A robot's forearm is open on its left and right sides, and a cast cover closes each. Design the seal between cover and forearm: 800 a year, for 400 robots.

Positions are (x, z), with x along the forearm's axis; the wrist pivot is at (300, 0).

- Both sides have the same flat rim, 4.3 wide and wider round the wrist pivot. The forearm's outline, midway between its sides, is a taut band round five circles: radius 43 at (300, 0), 20 at (215, ±27) and 7 at (121, ±40). The casting's draft sets the rim's outer edge 0.7 inside that outline; its inner edge lies 5 inside it.
- M3 screws on both sides: (123, ±39), (243, ±39) and (337, 0).
- The right side has two more, at (150, ±40). The left side has neither screws nor bosses there, only open space inside the rim.
- Each cover is to stand 0.8 off the rim when tight.
- Oil mist, dust and coolant drips arrive from any direction, because the forearm rolls.
- Covers come off for service, and seals must not get mixed up.

The two rims are alike and differ only in two screws, so I make one gasket for both sides. One die and one stock item serve, and the wrong one can't be fitted.

It carries all seven holes. On the left the two spare ones must not open a leak. They are 3.4 across at z = ±40, so they end at 41.7, while the rim's inner edge is at 42. The sealing band outside them stays whole, and the small lobes round them just hang free.

The band keeps to the rim's inner edge, runs on at the same width round the pivot, and stops 1.3 inside the forearm's outline. That leaves a width of 3.7, and ends 0.6 short of the rim's outer edge. Closed to 0.8, the rubber spreads by about 0.5 each way, so it stays inside that edge. A band that stopped 0.8 inside the outline would end less than 0.1 short of the edge, and its rubber would stand out by over 0.4. Round each screw a lobe 9 in diameter keeps rubber on all sides of the hole, since the screws sit at or inside the band's inner edge.

The sheet is 1 mm thick and closes to 0.8, a squeeze of a fifth. Nitrile withstands oil and coolant. A steel-rule die cuts outline, opening and holes in one stroke.

The part in CadQuery (millimetres):

```python
"""Forearm gasket, laid flat: the brief's z runs along y here, and the thickness along z."""

import math
import cadquery as cq

FOREARM_LENGTH = 300  # x of the wrist pivot
GASKET = 1
METRIC = {3: (0.5, 3.4, 5.5, 2.5), 4: (0.7, 4.5, 7, 3), 5: (0.8, 5.5, 8.5, 4), 6: (1, 6.6, 10, 5), 8: (1.25, 9, 13, 6), 10: (1.5, 11, 16, 8), 12: (1.75, 13.5, 18, 10)}


def both(spots):
    """Spots and their mirror images in v."""
    return [(u, s * v) for u, v in spots for s in ((1, -1) if v else (1,))]


FORE_OUTLINE = [(FOREARM_LENGTH, 0, 43), (215, 27, 20), (121, 40, 7), (121, -40, 7), (215, -27, 20)]
FORE_WALL = 5
FORE_REAR_SCREWS, PORT_SCREWS, FORE_FRONT_SCREWS = both([(123, 39)]), both([(150, 40)]), both([(243, 39), (337, 0)])


def band(circles, inset=0):
    """The closed profile of an outline."""
    circles = [(cq.Vector(u, v), r - inset) for u, v, r in circles]
    runs = []
    for (a, ra), (b, rb) in zip(circles, circles[1:] + circles[:1]):
        turn = math.atan2(b.y - a.y, b.x - a.x) - math.acos((ra - rb) / (b - a).Length)
        out = cq.Vector(math.cos(turn), math.sin(turn))
        runs.append((a + out * ra, b + out * rb))
    profile = cq.Workplane("XY").moveTo(runs[0][0].x, runs[0][0].y)
    for (_, end), (following, _) in zip(runs, runs[1:] + runs[:1]):
        profile = profile.lineTo(end.x, end.y).tangentArcPoint((following.x, following.y), relative=False)
    return profile.close()


def discs(uvs, d):
    return cq.Workplane("XY").pushPoints(uvs).circle(d / 2).extrude(GASKET)


def gasket(outer, inner, screws, screw=4):
    opening = inner.extrude(GASKET).cut(discs(screws, 2 * screw + 3))
    return outer.extrude(GASKET).cut(opening).cut(discs(screws, METRIC[screw][1]))


def make_forearm_gasket():
    return gasket(band(FORE_OUTLINE, 1.3), band(FORE_OUTLINE, FORE_WALL), FORE_REAR_SCREWS + PORT_SCREWS + FORE_FRONT_SCREWS, 3)  # 1.3 leaves the squeezed rubber room on the rim


result = make_forearm_gasket()
```
